At the front of a drone, two 20 mm boom tubes converge and must carry a lidar on a flat platform; 50 joints are needed a year, for dry weather. In mm from the centre of the deck's underside (x forward, y left, z up), the tubes end at (277.5, ±15.2, −123.2), each toed in 23° and dipping 27°, the platform's underside rests at z = −156 from x = 350 forward with 2.9 mm tapping screws at (356, ±5), and a 2.5 mm steel stay ends at (278, ±15, −104) on each side. The lidar and its platform weigh 0.3 kg, centred 25 mm ahead of those screws, and see 10 g; the lidar's lead comes out of the right tube and leaves forward at (338, 0, −119), with a plug that needs 8 mm.

Two sockets at compound angles, a curved cable way and a flat seat in one piece suit nylon powder printing. The joint is painted.

Each tube is bonded 20 mm deep in a 20.2 mm bore. The sockets are 26 mm outside and merge ahead of the tube ends into one tapering neck. An 8 mm channel leads from the right tube through the merged sockets and comes out on top of the neck, towards the lidar.

The platform sits on a tongue 20 mm wide and 10 mm thick. At 10 g it carries 29 N, 43 mm ahead of the neck: 1,250 N·mm / 333 mm³ = 3.8 MPa, low for PA12. Two 2.3 mm pilot holes, 9 mm deep, take the tapping screws. A 4 mm thick ear on each socket has a 3.4 mm hole for its stay.

CAD program (CadQuery, mm):

```python
"""Boom joint."""

import math
import cadquery as cq

PILOT = {2.2: 1.7, 2.9: 2.3}

LEAD_WAY_D = 8  # wide enough for a four-pole JST GH plug
RAIL_Y = 82
RAIL_Z = -36
KNEE, BOOM_TOE, BOOM_DIP = (120, -RAIL_Y, RAIL_Z), 23, 27
BOOM_D = 20
BOOM_END = 192
BOOM_SOCKET = 20
ELBOW_D = 25
SENSOR_AT = (374, 0, -119)
SENSOR_ROWS = [(-36, 17), (-10, 27), (17, 31), (37, 32), (50, 31)]  # the lidar's housing: x from SENSOR_AT, radius
PLATFORM_Z = -156
PLATFORM_X = 370
PLATFORM_SCREWS = [(-14, -5), (-14, 5)]


def rod(start, end, d):
    way = end - start
    return cq.Workplane(cq.Plane(start, normal=way)).circle(d / 2).extrude(way.Length)


def oblong(u0, u1, v0, v1, radius, offset):
    section = cq.Sketch().rect(u1 - u0, v1 - v0).vertices().fillet(radius).reset()
    return section.moved(cq.Location(((u0 + u1) / 2, (v0 + v1) / 2, offset)))


def channel(points, d):
    """A cable way through a printed piece."""
    mouth = cq.Workplane(cq.Plane(points[0], normal=points[1] - points[0])).circle(d / 2)
    return mouth.sweep(bent_path(points), transition="transformed")


def bends(points, radius):
    """For each corner of a run: where its arc starts, its middle and where it ends."""
    for before, corner, after in zip(points, points[1:], points[2:]):
        come, go = (corner - before).normalized(), (after - corner).normalized()
        half = come.getAngle(go) / 2
        reach, inward = radius * math.tan(half), (go - come).normalized()
        yield corner - come * reach, corner + inward * (radius * (1 / math.cos(half) - 1)), corner + go * reach


def bent_path(points, radius=10):
    edges = []
    here = points[0]
    for start, middle, end in bends(points, radius):
        edges.append(cq.Edge.makeLine(here, start))
        edges.append(cq.Edge.makeThreePointArc(start, middle, end))
        here = end
    edges.append(cq.Edge.makeLine(here, points[-1]))
    return cq.Wire.assembleEdges(edges)


BOOM = (
    cq.Location(KNEE)
    * cq.Location((0, 0, 0), (0, 0, 1), BOOM_TOE)
    * cq.Location((0, 0, 0), (0, 1, 0), BOOM_DIP)
)


def along_boom(distance, rise=0):
    return cq.Vector(*(BOOM * cq.Location((distance, 0, rise))).toTuple()[0])


STAY_EYE = along_boom(BOOM_END - 8, 17)
JOINT_WAY = [
    along_boom(BOOM_END - 6),
    along_boom(BOOM_END + 10),
    cq.Vector(312, 0, SENSOR_AT[2]),
    cq.Vector(SENSOR_AT[0] + SENSOR_ROWS[0][0], 0, SENSOR_AT[2]),
]

eye = (
    cq.Workplane("XY")
    .box(10, 4, 13.5)
    .translate(STAY_EYE + cq.Vector(0, 0, -2.25))
    .cut(cq.Workplane("XZ", origin=STAY_EYE.toTuple()).circle(3.4 / 2).extrude(2, both=True))
)
sleeves = (
    rod(along_boom(BOOM_END - BOOM_SOCKET), along_boom(BOOM_END + 14), ELBOW_D + 1)
    .union(eye)
    .mirror("XZ", union=True)
)

neck = (
    cq.Workplane("YZ")
    .placeSketch(
        oblong(-21, 21, -137, -118, 6, 282),
        oblong(-14, 14, -156, -132, 6, 312),
        oblong(-12, 12, -164, -146, 6, 338),
    )
    .loft(ruled=True)
)

platform = (
    cq.Workplane("XY")
    .placeSketch(oblong(322, PLATFORM_X - 8, -10, 10, 4, PLATFORM_Z))
    .extrude(-10)
)

sockets = rod(along_boom(BOOM_END - BOOM_SOCKET - 10), along_boom(BOOM_END), BOOM_D + 0.2)
screws = (
    cq.Workplane("XY", origin=(PLATFORM_X, 0, PLATFORM_Z))
    .pushPoints(PLATFORM_SCREWS)
    .circle(PILOT[2.9] / 2)
    .extrude(-9)
)

result = (
    sleeves.union(neck)
    .union(platform)
    .cut(sockets)
    .cut(sockets.mirror("XZ"))
    .cut(screws)
    .cut(channel(JOINT_WAY, LEAD_WAY_D))
)
```
